Two power plugs hang behind a drone's battery packs, close to the rear propellers. Give them a fixed place, and their leads too; 600 a year.

Datum: the craft's middle at the arms' mid-height; x right, y to the tail, z up. The deck lies at z = 12.5 to 15.5 and ends at y = 156. Two M3 threads under it, at (±16, 150), are free for you.

The craft's plugs are 21 mm (y) × 10.5 mm (z), centred on y = 146. One reaches outward from x = 22 at z = 60, the other from x = −36 at z = 81.5. From each, two sleeved leads of 6.2 mm go down, round the deck's edge without touching it, and forward under the deck. Their centre-line radius must not fall below 17 mm.

The propellers sweep everything beyond x = ±53 below z = 60. The packs' plugs meet the craft's at their inner ends, x = 22 and x = −36, and crews pull them off hard, inward along x. Cable ties are 2.5 mm wide.

One piece must carry plugs at two heights and guide four stiff leads, so I print it in PA12 from nylon powder, which needs no mould or supports.

A 3 mm wall stands just behind the deck, at y = 156.5. Each plug lies on a shelf 10 mm wide and 2.5 mm thick, and a tie goes round plug, shelf and wall through a 3.5 × 2.2 mm slot. The wall steps with the two heights and has a 28 mm square window.

A foot 14 mm deep reaches forward over the deck and takes two M3 screws. Gussets above it brace the wall fore and aft; the pull on the plugs runs along x, where the wall stands edge-on.

A tie alone would not hold a plug against that pull, which runs straight through its loop. Only friction would resist: some 40 N with the tie near breaking, while a hard pull is 100 N or more. The plug would slide until its leads caught on the end of the wall. So each plug is also bonded to its shelf and the wall with toughened epoxy, on roughened faces: over 180 mm² on the shelf alone, which at a cautious 1 MPa holds 180 N. The bond on the wall keeps the shelf from twisting, and 100 N at 10.5 mm from the wall bends the shelf's root to 25 MPa, about half of what printed PA12 bears. The tie holds the plug while the epoxy cures; what squeezes out is wiped off at the plug's mouth, where the pack's plug slides along the wall. A worn plug then costs a new holder and both plugs.

Behind the wall, two ribs at x = ±24 guide the leads. Their lower corner has a 13.9 mm radius, which puts the first lead's centre at 17 mm. A tie through each rib holds the pair. The wall reaches 2 mm below the deck, so the leads bear on the wall's chamfered edge and clear the deck by 2 mm.

CAD program (CadQuery, mm):

```python
"""Plug holder. A wall with a shelf for each of the craft's plugs; two ribs lead their wires down behind it and round the deck's edge"""

import cadquery as cq

SIDES = (-1, 1)
PLATE = 3
TUBE = 25
INNER = TUBE / 2  # the deck's underside
OUTER = INNER + PLATE
POST_X = 16
TAIL_POST_Y = 150
TAIL_POSTS = [(s * POST_X, TAIL_POST_Y) for s in SIDES]  # the plug holder is screwed on top of them
CABLE_TIE_SLOT = (3.5, 2.2)
WINDOW_R = 4
LEG_HOLE = 3.4
XT90_W = 21
XT90_T = 10.5
PLUG_Y, PLUG_SEATS = 146, [(1, 22, 60), (-1, -36, 81.5)]  # the side that a pack's leads cross to, and x and z of the face where its plugs meet
SLEEVED_D = 6.2  # a power lead in its glass-silicone sleeve
POWER_BEND = 17
HOLDER_T, HOLDER_HALF, HOLDER_FOOT = 3, 28, 14
HOLDER_Y = PLUG_Y + XT90_W / 2  # front of its wall, just behind the deck's edge
HOLDER_Z = INNER - 2  # lower edge of the wall, which keeps the leads off the deck
SHELF_FROM, SHELF_W, SHELF_T = 0.5, 10, 2.5  # each plug is tied and bonded to its shelf and the wall
LEAD_X, LEAD_TIE_SLOT_IN = 24, 4  # each pair of leads is tied on the rim of a rib
RIB_T, RIB_TOP = 5, 50
LEAD_RUN_Z = HOLDER_Z - SLEEVED_D / 2  # the upper lead, under the deck
LEAD_DROP_Y, LEAD_TIE_Z = HOLDER_Y + HOLDER_T / 2 + POWER_BEND, LEAD_RUN_Z + POWER_BEND  # the same lead, where it comes down

back, rim = HOLDER_Y + HOLDER_T, LEAD_DROP_Y - SLEEVED_D / 2
(_, x0, z0), (_, x1, z1) = PLUG_SEATS
reach, top = SHELF_FROM + SHELF_W, XT90_T / 2

wall = (
    cq.Workplane("XZ", origin=(0, HOLDER_Y, 0))
    .polyline([
        (-HOLDER_HALF, HOLDER_Z), (HOLDER_HALF, HOLDER_Z), (HOLDER_HALF, z0 - 2 * XT90_T), (x0 + reach, z0 - XT90_T - 2), (x0 + reach, z0 + top), (0, z0 + top),
        (x1, z1 + top), (x1 - reach, z1 + top), (x1 - reach, z1 - XT90_T - 2), (-HOLDER_HALF, z1 - 4 * XT90_T),
    ])
    .close()
    .extrude(-HOLDER_T)
    .edges("|Y").fillet(2)
    .edges("|X and <Z").chamfer(0.6)
)
window = (
    cq.Workplane("XZ", origin=(0, HOLDER_Y, (OUTER + RIB_TOP) / 2 + 5))
    .rect(HOLDER_HALF, HOLDER_HALF)
    .extrude(-HOLDER_T)
    .edges("|Y").fillet(WINDOW_R)
)
tie_slots = (
    cq.Workplane("XZ", origin=(0, HOLDER_Y, 0))
    .pushPoints([(x + s * (SHELF_FROM + SHELF_W / 2), z - top - SHELF_T - CABLE_TIE_SLOT[1] / 2) for s, x, z in PLUG_SEATS])
    .rect(*CABLE_TIE_SLOT)
    .extrude(-HOLDER_T)
)
holder = wall.cut(window).cut(tie_slots)

for s, x, z in PLUG_SEATS:
    shelf = cq.Workplane("XY").box(SHELF_W, XT90_W, SHELF_T, centered=(True, True, False))
    holder = holder.union(shelf.translate((x + s * (SHELF_FROM + SHELF_W / 2), PLUG_Y, z - top - SHELF_T)))

foot = (
    cq.Workplane("XY", origin=(0, HOLDER_Y - HOLDER_FOOT / 2, OUTER))
    .rect(2 * LEAD_X + RIB_T, HOLDER_FOOT)
    .extrude(PLATE)
    .edges("|Z and <Y").fillet(1)
)
screw_holes = cq.Workplane("XY", origin=(0, 0, OUTER)).pushPoints(TAIL_POSTS).circle(LEG_HOLE / 2).extrude(PLATE)
holder = holder.union(foot.cut(screw_holes))

bend = POWER_BEND - SLEEVED_D / 2
for s in SIDES:
    rib = (
        cq.Workplane("YZ", origin=(s * LEAD_X, 0, 0))
        .moveTo(back - HOLDER_T / 2 - 0.1, HOLDER_Z)
        .lineTo(rim - bend, HOLDER_Z)
        .tangentArcPoint((rim, HOLDER_Z + bend), relative=False)
        .lineTo(rim, LEAD_TIE_Z + 6)
        .lineTo(back, RIB_TOP)
        .lineTo(back - HOLDER_T / 2 - 0.1, RIB_TOP)
        .close()
        .moveTo(rim - LEAD_TIE_SLOT_IN - CABLE_TIE_SLOT[1] / 2, LEAD_TIE_Z)
        .rect(*reversed(CABLE_TIE_SLOT))
        .extrude(RIB_T / 2, both=True)
    )
    gusset = (  # gusset on the foot
        cq.Workplane("YZ", origin=(s * LEAD_X, 0, 0))
        .polyline([(HOLDER_Y - HOLDER_FOOT + 1, OUTER + PLATE), (HOLDER_Y, OUTER + PLATE), (HOLDER_Y, RIB_TOP - 10)])
        .close()
        .extrude(RIB_T / 2, both=True)
    )
    holder = holder.union(rib).union(gusset)

result = holder
```
